- Front half of the holder for four fans in a server tray. It also separates intake from outlet air.
- Datum: tray centre line, tray front, underside.
- Fans: 60 mm square, 76 mm long, 255 g each, fixing holes on a 50 mm square for 4.2 mm rubber pins made for 1 mm sheet. Centres 30.5 and 91.5 mm each side, 49.5 mm high; front faces 102 mm back.
- A rear half closes behind them at 178.6 mm. It overlaps the sides at 123.5 mm out, with rivets 171.6 mm back, 28 and 71 mm high.
- Drive cages begin 129 mm out.
- Floor: top at 1 mm, M3 screws from below 80 mm each side, 93.5 mm back.
- An 8 mm cable crosses on the centre line, 8.5 mm high.
- A 15 mm ball must not reach the blades. Height limit 82 mm.
- 2,000 a year.

Air that slips back under the fans is lost, and they hang 18.5 mm above the floor. So the wall and its two sides run down to 0.2 mm above it, as one U of 1 mm galvanised steel. That thickness also suits the rubber pins.

The guards are cut from the same sheet: eight spokes and two rings, 1.5 mm wide. The gaps between the rings are under 10 mm. The two outer guards each have a slot 12 mm wide, open at the top, which still stops a 15 mm ball. This much outline favours the laser over punching.

Above the inner fans only 2.5 mm of sheet remains, so a lip is bent forward at the top to stiffen it. It has nine small notches in its bend. Two feet, 30 mm wide, take clinched nuts for the floor screws. An arch 13 mm wide, its top 14 mm above the underside, passes the cable, with room for an edge grommet.

CAD program (FreeCAD, mm):

```python
"""Fan wall."""

import FreeCAD as App
import Part
from FreeCAD import Vector

T = 1  # sheet, and the inside radius of its bends
HEIGHT = 80
RELIEF = 1.5
CLINCH_HOLE = 4.2  # for M3 standoffs and nuts
FAN = 60
FAN_HOLES = 50
FAN_BORE = 57
FAN_Z, FAN_PITCH = 49.5, 61
FAN_X, FAN_Y, FAN_L = [(k - 1.5) * FAN_PITCH for k in range(4)], 102, 76
FAN_ROOM = FAN_L + 0.6
FAN_WALL_X = 123.5
SKIRT = T + 0.2
HOLDER_RIVET_Z = (28, 71)
FOOT_X = (-80, 80)
FOOT_L = 13
ARCH = (13, 22, 5)  # the cable's way through the wall


def rounded(solid, radius, middles):
    """Solid with a fillet on the edges that have these midpoints."""
    edges = [e for e in solid.Edges if any(e.CenterOfMass.isEqual(m, 1e-5) for m in middles)]
    return solid.makeFillet(radius, edges)


def folded(y, z, y_end, z_end, start, end):
    """Angle of sheet along x, with its outer corner at (y, z) and its legs to y_end and z_end."""
    t = T if z_end > z else -T
    middle = (start + end) / 2
    outline = [(y_end, z), (y, z), (y, z_end), (y - T, z_end), (y - T, z + t), (y_end, z + t), (y_end, z)]
    profile = Part.Face(Part.makePolygon([Vector(start, v, w) for v, w in outline]))
    sheet = profile.extrude(Vector(end - start, 0, 0))
    sheet = rounded(sheet, 2 * T, [Vector(middle, y, z)])
    return rounded(sheet, T, [Vector(middle, y - T, z + t)])


def holder_front(half, y, depth, feet):
    """Guard wall with two sides and its feet."""
    rear = y + depth - T
    middle = (SKIRT + HEIGHT) / 2
    inside = Part.makeBox(2 * (half - T), rear - y, HEIGHT - SKIRT, Vector(T - half, y, SKIRT))
    inside = rounded(inside, T, [Vector(x, y, middle) for x in (T - half, half - T)])
    holder = Part.makeBox(2 * half, rear - y + T, HEIGHT - SKIRT, Vector(-half, y - T, SKIRT))
    holder = rounded(holder, 2 * T, [Vector(x, y - T, middle) for x in (-half, half)])
    holder = holder.cut(inside)
    for u in feet:
        relief = Part.makeBox(30 + 2 * RELIEF, T, 4 * T, Vector(u - 15 - RELIEF, y - T, 0))
        clinch = Part.makeCylinder(CLINCH_HOLE / 2, 3 * T, Vector(u, y - FOOT_L / 2 - 2, 0))
        foot = folded(y, T, y - FOOT_L - 1, 6, u - 15, u + 15)
        holder = holder.cut(relief).fuse(foot).cut(clinch)
    rivets = [
        Part.makeCylinder(3.2 / 2, 2 * (half + T), Vector(-half - T, y + depth - 7, z), Vector(1, 0, 0))
        for z in HOLDER_RIVET_Z
    ]
    return holder.cut(rivets)


def disc(radius, x=0, z=0):
    """Round opening through the sheet."""
    return Part.makeCylinder(radius, T, Vector(x, 0, z), Vector(0, -1, 0))


def open_slot(width):
    """Upright slot from the fan's axis to above the wall, with a round lower end."""
    r, top = width / 2, 40
    arc = Part.Arc(Vector(-r, 0, 0), Vector(0, 0, -r), Vector(r, 0, 0)).toShape()
    sides = Part.makePolygon([Vector(r, 0, 0), Vector(r, 0, top), Vector(-r, 0, top), Vector(-r, 0, 0)])
    return Part.Face(Part.Wire([arc] + sides.Edges)).extrude(Vector(0, -T, 0))


spoke, ring, hub, slot = 1.5, 17.5, 7.5, 12
wall = holder_front(FAN_WALL_X, FAN_Y, FAN_ROOM, FOOT_X)

guard = disc(FAN_BORE / 2 - 0.5).cut(disc(ring + spoke / 2)).fuse(disc(ring - spoke / 2))
for angle in range(0, 180, 45):
    bar = Part.makeBox(FAN, T, spoke, Vector(-FAN / 2, -T, -spoke / 2))
    guard = guard.cut(bar.rotated(Vector(0, 0, 0), Vector(0, 1, 0), angle))
guard = guard.fuse(
    [disc(2.15, x, z) for x in (-FAN_HOLES / 2, FAN_HOLES / 2) for z in (-FAN_HOLES / 2, FAN_HOLES / 2)]
)
# the outer guards are slotted from above
slotted = guard.cut(open_slot(slot + 2 * spoke)).fuse(open_slot(slot))
guard = guard.cut(disc(hub)).fuse(disc(hub - spoke))
for x, openings in zip(FAN_X, (slotted, guard, guard, slotted)):
    wall = wall.cut(openings.translated(Vector(x, FAN_Y, FAN_Z)))

arch = Part.makeBox(ARCH[0], T, ARCH[1], Vector(-ARCH[0] / 2, FAN_Y - T, 3 * T - ARCH[1] / 2))
arch = rounded(
    arch,
    ARCH[2],
    [Vector(i * ARCH[0] / 2, FAN_Y - T / 2, 3 * T + j * ARCH[1] / 2) for i in (-1, 1) for j in (-1, 1)],
)
wall = wall.cut(arch)

# a lip bent forward, which stiffens the top edge
wall = wall.fuse(folded(FAN_Y, HEIGHT + 2 * T, FAN_Y - 11, HEIGHT - 1, -84, 84))
notches = [  # notches in the lip's bend
    Part.makeBox(5, 9, 3 * T, Vector(i * FAN_PITCH + j * 9 - 5 / 2, FAN_Y - 9 / 2, HEIGHT - T))
    for i in (-1, 0, 1)
    for j in (-1, 0, 1)
]

result = wall.cut(notches).removeSplitter()
Part.show(result)
```
